- Large gear of the first stage that turns a robot on its base; it drives a hollow reducer input.
- Pinion: 26 teeth, module 2, 20° spur, 122 mm away. The ratio must be 96:26.
- Datum: the shoulder of the input, which the gear sits on. Above it the input is 76 mm in diameter; M6 threads, six on a 88 mm circle, open in the shoulder.
- The pinion's teeth reach from 2 mm below the datum to 22 above.
- A fixed boss, 108 mm across, hangs over the middle, 23 mm above the datum. The gear room is 212 mm in diameter.
- Pinion torque 14.3 N m continuous, 43 peak; the gear turns at up to 1040 rpm, both ways.
- Grease, closed room. 300 a year.

The ratio and the centre distance fix 96 teeth of module 2, 196 mm over the tips. At the peak the teeth carry 43 / 0.026 = 1650 N. Over a 20 mm face that is about 95 MPa of bending, so wear decides: 16MnCr5, hobbed and case-hardened, with the bore ground afterwards to run true on the 76 mm seat. The pinion overlaps the face by 2 mm at each end.

Screw heads on a full 20 mm body would reach 26 mm and strike the boss at 23. So the upper half is turned out to 168 mm. That leaves a 10 mm web, on which the 6 mm heads stay below the rim, and saves rotating mass. The rim keeps 9.5 mm under the tooth roots.

Six M6 screws at about 10 kN each hold 6 × 10 × 0.15 × 44 = 396 N m by friction, against 159 at the peak. Each tooth is 0.1 mm thin for backlash.

The part in CadQuery (millimetres):

```python
"""Centre gear."""

from math import acos, cos, pi, radians, sin, tan
import cadquery as cq

CLEAR = {3: 3.4, 4: 4.5, 5: 5.5, 6: 6.6, 8: 9, 10: 11, 12: 13.5, 16: 18}
GEAR_MODULE = 2
GEAR_TEETH = 96
BACKLASH = 0.1
GEAR_WIDTH = 20
GEAR_SCREWS = (88, 6, 6)  # pitch diameter, count, thread
BORE = 76
RECESS = 168
WEB = 10  # thickness of the floor that the screws go through
EDGE = 0.5  # chamfer on the outer corners


def half_tooth(teeth, module, r, backlash):
    """Half the angle of a 20 degree involute tooth at radius r."""
    pitch_r, pressure = module * teeth / 2, radians(20)
    angle = acos(min(pitch_r * cos(pressure) / r, 1))
    return (pi * module / 2 - backlash) / 2 / pitch_r + tan(pressure) - pressure - tan(angle) + angle


def tooth_gaps(teeth, width):
    """The gaps of a spur gear; the first lies on x."""
    pitch_r = GEAR_MODULE * teeth / 2
    root, tip = pitch_r - 1.25 * GEAR_MODULE, pitch_r + 1.1 * GEAR_MODULE
    radii = [root + 0.7 + (tip - root - 0.7) * k / 4 for k in range(5)]
    flank = [(r * cos(a), r * sin(a)) for r in radii for a in [pi / teeth - half_tooth(teeth, GEAR_MODULE, r, BACKLASH)]]
    foot = (root, flank[0][1] - 0.38)
    opposite = [(x, -y) for x, y in reversed(flank)]
    gap = (
        cq.Workplane("XY")
        .moveTo(*foot)
        .lineTo(*flank[0])
        .spline(flank[1:], includeCurrent=True)
        .lineTo(*opposite[0])
        .spline(opposite[1:], includeCurrent=True)
        .lineTo(root, -foot[1])
        .close()
        .extrude(width)
        .val()
    )
    return cq.Workplane("XY").polarArray(0, 0, 360, teeth).eachpoint(lambda loc: gap.moved(loc))


blank = (
    cq.Workplane("XY")
    .circle(GEAR_MODULE * (GEAR_TEETH + 2) / 2)
    .extrude(GEAR_WIDTH)
    .faces(">Z")
    .workplane()
    .cboreHole(BORE, RECESS, GEAR_WIDTH - WEB)
)

# every round edge but the inner corner of the recess
blank = (
    blank.edges("%CIRCLE")
    .filter(lambda e: abs(e.radius() - RECESS / 2) > 0.01 or e.startPoint().z > WEB + 0.01)
    .chamfer(EDGE)
)

screw_circle, screw_count, screw_size = GEAR_SCREWS

result = (
    blank.cut(tooth_gaps(GEAR_TEETH, GEAR_WIDTH))
    .copyWorkplane(cq.Workplane("XY", origin=(0, 0, WEB)))
    .polarArray(screw_circle / 2, 0, 360, screw_count)
    .hole(CLEAR[screw_size])
)
```
